Two folding blades must be joined to a drone motor that runs at up to 5,500 rpm, where each blade pulls outward with about 2,300 N. The motor offers a 30 mm seat with a 14 mm centring head 3 mm high, and four M3 threads at x = ±9.0, y = ±6.3 mm. Each blade turns on an 8 mm shoulder screw at x = ±30 mm, and its root, of 15 mm radius with straight flanks, needs 10.5 mm of height with washers, under a separate 4 mm cap plate that shares the pull; blades must swing 90° each way and stop there. Under the hub the shoulder screws' nuts reach 8.6 mm below the seat and their threads 11 mm, but the top of the motor's bell lies only 8 mm below it, so they must stand over two 20 mm vents in the bell, at x = ±28.5 mm. Build 480 a year for outdoor use.

The two blade pulls oppose each other, so the hub is mainly a tie between two pivots. I mill it from 6061-T6 plate, with centring bore, blade seats and pivot holes in one set-up, to keep the rotor balanced.

A 22 mm wide bar with round ends forms a 5.5 mm floor under both blades. Its pivot holes are reamed to 8.03 mm. The blade's middle lies 8.25 mm above the floor's and 7 mm below the cap plate's, so the floor takes 2,300 x 7 / 15.25 = 1,060 N, and the section beside a hole sees 1,060 / (14 x 5.5) = 14 MPa. Without the cap plate the floor would take the whole pull, 30 MPa, and bend as well: 2,300 x 8.25 / (14 x 5.5² / 6) = 270 MPa. Together that is 300 MPa, over the 276 MPa at which 6061-T6 yields, so the rotor must never run without its cap plate.

Between the blades a block stands 10.5 mm above the floor and carries the cap plate. Its flat ends lie 15.1 mm from the pivots: a blade's round root just passes, and its straight flank meets the flat at 90°.

The 14.05 mm bore fits the centring head. The four screws form an oblong, so the hub can go on only two ways, half a turn apart.

CAD program (build123d, mm):

```python
"""Propeller hub."""

import math
from build123d import *

CLEAR = {3: 3.4, 4: 4.5, 5: 5.5}
BELL_BOSS_D = 30
SHAFT_HEAD = (14, 3)
PROP_SCREWS = [(11 * math.cos(math.radians(a)), 11 * math.sin(math.radians(a))) for a in (35, 145, 215, 325)]  # an oblong: the hub fits only with its nuts over two vents
BLADE_PIVOT = 30
HUB_W = 22
HUB_T = 5.5
HUB_GAP = 10.5
SHOULDER_D = 8
BLADE_ROOT_R = 15


def seat(point, out):
    """The place of a fastener whose head or nut stands on point and faces out."""
    return Location(Plane(point, z_dir=out))


UP = (0, 0, 1)
CORNERS = [(1, 1), (-1, 1), (-1, -1), (1, -1)]


def rod(start, heading, d, length, mode=Mode.ADD):
    with Locations(seat(start, heading)):
        Cylinder(d / 2, length, align=(Align.CENTER, Align.CENTER, Align.MIN), mode=mode)


def hole(start, heading, d, depth):
    rod(start, heading, d, depth, Mode.SUBTRACT)


def block(x, y, z, mode=Mode.ADD):
    """A box between two values on each axis."""
    with Locations((sum(x) / 2, sum(y) / 2, sum(z) / 2)):
        Box(abs(x[1] - x[0]), abs(y[1] - y[0]), abs(z[1] - z[0]), mode=mode)


def both(size):
    return (-size / 2, size / 2)


def near(sketch, *points):
    """The corners of a sketch that lie nearest to these points."""
    return [min(sketch.vertices(), key=lambda v: math.hypot(v.X - x, v.Y - y)) for x, y in points]


SHOULDER_FIT = SHOULDER_D + 0.03  # reamed in hub and cap, which share a blade's pull of 2,300 N


def hub_outline():
    with BuildSketch() as outline:
        SlotCenterToCenter(2 * BLADE_PIVOT, HUB_W)
        Circle(BELL_BOSS_D / 2)
        fillet(near(outline, *[(sx * 10, sy * HUB_W / 2) for sx, sy in CORNERS]), 6)
    return outline.sketch


outline = hub_outline()
with BuildPart() as hub:
    extrude(outline, amount=HUB_T + HUB_GAP)
    for side in (-1, 1):  # the flats left standing stop a blade at a right angle
        block((side * (BLADE_PIVOT - BLADE_ROOT_R - 0.1), side * 2 * BLADE_PIVOT), both(BELL_BOSS_D), (HUB_T, HUB_T + HUB_GAP), Mode.SUBTRACT)
        hole((side * BLADE_PIVOT, 0, 0), UP, SHOULDER_FIT, HUB_T)
    hole((0, 0, 0), UP, SHAFT_HEAD[0] + 0.05, HUB_T + HUB_GAP)
    for x, y in PROP_SCREWS:
        hole((x, y, 0), UP, CLEAR[3], HUB_T + HUB_GAP)

result = hub.part
```
